Landing gear, right-hand side, for a 140 g camera drone; 100,000 a year.

Datum: a 2.2 mm locating hole in the belly's flat seat, 21.2 mm right of the centre line. "Down" is toward the ground.

- Fixing: two bosses for 1.4 x 8 tapping screws, 9 mm in front of and behind the hole, on a line toed out by 3.5 degrees. The screws need about 4.5 mm of their length in the boss. The seat is about 7 mm wide and 35 mm long.
- Camera: its lens head hangs to 22.6 mm below the seat and must never touch level ground. Its aerial reaches 1.3 mm to the right of the datum, 10 to 17 mm down. The camera swings forward with the battery door, so the space between the skids must stay open.

A landing that slides sideways can put 20 N on the sole of one skid, and it must spring back. Beginners land on grass and on hard floors. The service desk changes skids with a screwdriver. Keep it light.

Springing back matters more than stiffness, so the skid is moulded in PP, which takes large bending without cracking.

The sole lies 31.7 mm below the seat and leaves 9 mm under the lens. It is 83 mm long, to keep the aircraft from pitching over, and two legs carry it. They curve outward, clear of the aerial, and widen the stance.

A 20 N push at the sole has a lever of about 28 mm to the root: 0.56 N m, shared by the two legs. So material goes to the root. The legs are hollow from the inner face, with 0.7 mm walls near the sole, and the wall along the window between them thickens to 3.2 mm in the rear leg and 3.6 mm in the front one at the top. I estimate first yield at about 23 N; that needs a test.

Pockets between cross ribs lighten the sole. The root is a bar 3.5 mm thick, with a 2 mm peg for the locating hole and two 1.6 mm screw holes, so the screws keep 4.5 mm in their bosses.

CAD program (CadQuery, mm):

```python
"""Right skid, drawn upside down and before it is toed out by 3.5 degrees: x runs outward, -y is forward, and z (the heights below) runs toward the ground. The datum hole lies at x 21.6, y 6, in the seat at z 12."""

import math
import cadquery as cq

WALL = 1
DRAFT = 1
CLEAR_D = 1.6
SKID_SEAT = 12
SKID_ROOT = 15.5
SKID_SOLE = 43.7
SKID_BAR = (18.6, 25)
SKID_WALL = 0.7
SKID_INNER, SKID_OUTER, SKID_BOW = [(19.6, 11), (31.3, 30), (36.2, 46)], [(25.6, 11), (36.4, 29), (41.2, 46)], 280
SKID_FRONT, SKID_BACK = [(-9.5, 12.5), (-31.5, 25.5), (-45, SKID_SOLE)], [(24.5, 12.5), (31.7, 23), (34.6, 37.7)]
SKID_WINDOW_FRONT, SKID_WINDOW_BACK = [(-24, 37), (-18.6, 24.3), (-3, 15.4)], [(14, 15.4), (23, 23.5), (25.2, 37)]
SKID_HEEL = 38
SKID_CHANNEL, SKID_RIB = 17, 28.5  # heights at which the legs' hollows begin and are crossed
SKID_HAUNCHES = [(-24, 37), (-18.6, 20.5), (-3, 11)], [(14, 11), (23, 19.5), (25.2, 37)]  # the legs' wall along the window bears a landing, and thickens toward the root by these arcs
SKID_CHANNEL_R = 0.6  # the corners at which the hollows begin
SKID_POCKETS = [(-41, -35, 2.8), (-34.2, -13, 5.8), (-12.2, 15, 5.8), (15.8, 33, 5.8), (33.8, 36.8, 4)]  # from y, to y, depth
SKID_SCREWS, SKID_PEG, SKID_ROOT_POCKETS = [(21.6, -3), (21.6, 15)], (21.6, 6), [(-8, -5.2), (-0.8, 4.4), (7.6, 12.8), (17.2, 23)]


def drawn(outline, plane, length, draft=DRAFT):
    """The outline, laid on the plane and drawn along its normal; it narrows on the way by the draft."""
    start = outline.outerWire()
    end = start.offset2D(-abs(length) * math.tan(math.radians(draft)), "intersection")[0].translate(cq.Vector(0, 0, length))
    return cq.Workplane(obj=cq.Solid.makeLoft([start, end], True).moved(cq.Location(plane)))


def prism(outline, z0, z1):
    """The outline at z0, drawn to z1; it narrows on the way by the draft."""
    return drawn(outline, cq.Plane.named("XY", (0, 0, z0)), z1 - z0)


def post(at, d, z0, z1):
    """A round of diameter d from z0 to z1."""
    return cq.Workplane("XY", origin=(at[0], at[1], z0)).circle(d / 2).extrude(z1 - z0)


def polygon(points):
    return cq.Face.makeFromWires(cq.Workplane("XY").polyline(points).close().val())


def panel(x0, x1, y0, y1, r=0):
    face = polygon([(x0, y0), (x1, y0), (x1, y1), (x0, y1)])
    return face.fillet2D(r, face.Vertices()) if r else face


def bowed(profile):
    """A section of the skid, swept along its bow."""
    x = SKID_OUTER[2][0] - SKID_BOW
    return profile.revolve(30, (x, 0, 0), (x, 1, 0)).rotate((x, 0, 0), (x, 0, 1), -15)


def beside(arc, shift=0):
    """All that lies outboard of one of the skid's arcs, shifted outward."""
    points = [(x + shift, h) for x, h in arc]
    return bowed(
        cq.Workplane("XZ")
        .moveTo(*points[0])
        .threePointArc(points[1], points[2])
        .lineTo(points[2][0], 70)
        .lineTo(80, 70)
        .lineTo(80, -20)
        .lineTo(points[0][0], -20)
        .close()
    )


def skid_outline():
    wire = (
        cq.Workplane("XY")
        .moveTo(*SKID_FRONT[0])
        .lineTo(*SKID_BACK[0])
        .threePointArc(SKID_BACK[1], SKID_BACK[2])
        .lineTo(SKID_HEEL, SKID_BACK[2][1] + 0.5)
        .lineTo(SKID_HEEL, SKID_SOLE)
        .lineTo(*SKID_FRONT[2])
        .threePointArc(SKID_FRONT[1], SKID_FRONT[0])
        .close()
        .val()
    )
    face = cq.Face.makeFromWires(wire)
    return face.fillet2D(1.4, cq.Workplane(obj=face).vertices(">X or <X").vals())


def skid_window(front=SKID_WINDOW_FRONT, back=SKID_WINDOW_BACK):
    wire = (
        cq.Workplane("XY")
        .moveTo(*front[0])
        .threePointArc(front[1], front[2])
        .lineTo(*back[0])
        .threePointArc(back[1], back[2])
        .close()
        .val()
    )
    face = cq.Face.makeFromWires(wire)
    return face.fillet2D(1.2, face.Vertices())


def across(outline, draft):
    """A side outline of the skid, drawn outward from its root with draft."""
    return drawn(outline, cq.Plane.named("YZ", (18, 0, 0)), 24, draft)


def skid_pockets():
    """The pockets in the sole, between its cross ribs."""
    x0, x1 = SKID_INNER[2][0] + 0.4, SKID_OUTER[2][0] - 1
    trough = bowed(
        cq.Workplane("XZ")
        .polyline([(x0, SKID_SOLE + 1), (x0 + 0.1, SKID_SOLE - 6), (x1 - 1.5, SKID_SOLE - 6), (x1, SKID_SOLE + 1)])
        .close()
    )
    return [trough.intersect(prism(panel(25, 45, front, back), SKID_SOLE + 0.5, SKID_SOLE - depth)) for front, back, depth in SKID_POCKETS]


def skid_legs(inset):
    """The two legs from the side, inset from their edges and haunches, from the sole's pockets and from the rib across them."""
    (toe, toe_end, shallow), (start, end, deep) = SKID_POCKETS[:2]
    outline = cq.Face.makeFromWires(skid_outline().outerWire().offset2D(-inset)[0])
    window = cq.Face.makeFromWires(skid_window(*SKID_HAUNCHES).outerWire().offset2D(inset)[0])
    legs = outline.cut(window)
    rib, top, toe_top = SKID_RIB + inset / 2, SKID_SOLE - deep - inset - 0.4, SKID_SOLE - shallow - inset
    near_root = panel(-50, 50, SKID_CHANNEL + inset, SKID_RIB - inset / 2)
    near_sole = polygon([(-50, rib), (50, rib), (50, top), (start - inset, top), (start - inset, toe_top), (-50, toe_top)])
    rounded = [
        cq.Workplane(obj=cq.Solid.extrudeLinear(face, cq.Vector(0, 0, -1)))
        .edges("|Z and <Y")
        .fillet(SKID_CHANNEL_R)
        .faces(">Z")
        .val()
        for face in legs.intersect(near_root).clean().Faces()
    ]
    return rounded + legs.intersect(near_sole).clean().Faces()


def skid_channels():
    """The hollows in the inner face of the legs."""
    return [across(face, 0.6).cut(beside(SKID_OUTER, -SKID_WALL - 0.15)) for face in skid_legs(SKID_WALL)]


def skid_root():
    """The bar that lies on the belly; its face toward the ground and its ends are drafted toward the inside."""
    side = panel(SKID_FRONT[0][0] + 0.5, SKID_BACK[0][0] - 0.5, SKID_SEAT - 1, SKID_ROOT + 0.04)
    bar = drawn(side, cq.Plane.named("YZ", (SKID_BAR[1], 0, 0)), SKID_BAR[0] - SKID_BAR[1])
    return bar.cut(cq.Workplane("XY", origin=(0, 0, SKID_SEAT - 5)).box(100, 100, 10))


def skid_root_pockets():
    return [prism(panel(SKID_BAR[0] + 1, SKID_BAR[1] - 1, *ys, 0.6), SKID_SEAT - 0.5, SKID_ROOT - WALL) for ys in SKID_ROOT_POCKETS]


def make_right_skid():
    skid = (
        across(skid_outline(), 0.6)
        .intersect(beside(SKID_INNER))
        .cut(beside(SKID_OUTER))
        .cut(across(skid_window(), -0.6))
        .union(skid_root())
    )
    for hollow in [*skid_channels(), *skid_pockets(), *(post(at, CLEAR_D, 10, 16) for at in SKID_SCREWS), *skid_root_pockets()]:
        skid = skid.cut(hollow)
    return skid.union(post(SKID_PEG, 2, SKID_SEAT - 1.8, SKID_SEAT + 0.5))


result = make_right_skid()
```
